Lets a quilt frame's cross bar grow by 660 mm when a wider quilt is loaded.

- It slides in a bar with a hollow of 54 x 24 mm.
- Clip screws, 4.2 mm in diameter, stick 5 mm down into that hollow along the middle of its top.
- The outer end is held by an angle with tapping screws 22 and 42 mm from the end. One copy has its angle on the front side, the other on the rear.
- When closed, the hollow begins 50 mm from that end.
- Further clips may be added on the extended part, 190 mm apart.
- Keep at least 500 mm inside the bar at full width.
- It moves with the frame, so light; handled daily. 400 a year.

The screw tips rule out a plain rectangular tube: one that passed under them would lose 5 mm of height. A groove 7 mm wide and 6 mm deep along the top lets them by, and the tube keeps its full 53 x 23 mm, with 0.5 mm of play all round.

That section isn't stock, so it is a hollow 6063 extrusion with 3 mm walls. About 640 kg a year justifies a die. It is then sawn and drilled.

At 1,300 mm long, with 50 + 660 mm outside, 590 mm stays in the bar. The 1 mm of total play then lets the free part droop by about 1.2 mm.

The pilot holes for the angle go through both sides, so one part serves front and rear. Three more in the groove's floor take further clips. They need a screw longer than 9.5 mm, because the floor lies 6 mm down.

CAD program (CadQuery, mm):

```python
"""Telescopic tube. Its groove passes the tips of the clips' screws."""

import cadquery as cq

TAPPING_PILOT = 3.3  # for 4.2 tapping screws
BAR_WALL = 3
SLIDER_W, SLIDER_H, SLIDER_L, SLIDER_GROOVE = 53, 23, 1300, (7, 6)  # telescopic tubes in the front and rear clamp bars: the opening is 1850 to 2510 wide
CLIP_PITCH = 190
SPARE_CLIPS = range(CLIP_PITCH, 4 * CLIP_PITCH, CLIP_PITCH)  # holes for the further clips of a larger quilt
ANGLE_FOOT = 50
ANGLE_SCREWS = (22, 42)


def grooved_section(inset=0):
    """Corners of an extruded tube with a groove along its top: the outside, or the hollow."""
    w, h, lip = SLIDER_W / 2 - inset, SLIDER_H / 2 - inset, SLIDER_GROOVE[0] / 2 + inset
    half = [(w, -h), (w, h), (lip, h), (lip, h - SLIDER_GROOVE[1])]
    return half + [(-y, z) for y, z in half[::-1]]


tube = (
    cq.Workplane("YZ")
    .polyline(grooved_section()).close()
    .polyline(grooved_section(BAR_WALL)).close()
    .extrude(-SLIDER_L)
)

angle_holes = (
    cq.Workplane("XZ")
    .pushPoints([(-d, 0) for d in ANGLE_SCREWS])
    .circle(TAPPING_PILOT / 2)
    .extrude(SLIDER_W, both=True)
)

clip_holes = (
    cq.Workplane("XY", origin=(0, 0, SLIDER_H / 2 - SLIDER_GROOVE[1]))
    .pushPoints([(ANGLE_FOOT - d, 0) for d in SPARE_CLIPS])
    .circle(TAPPING_PILOT / 2)
    .extrude(-BAR_WALL)
)

result = tube.cut(angle_holes).cut(clip_holes)
```
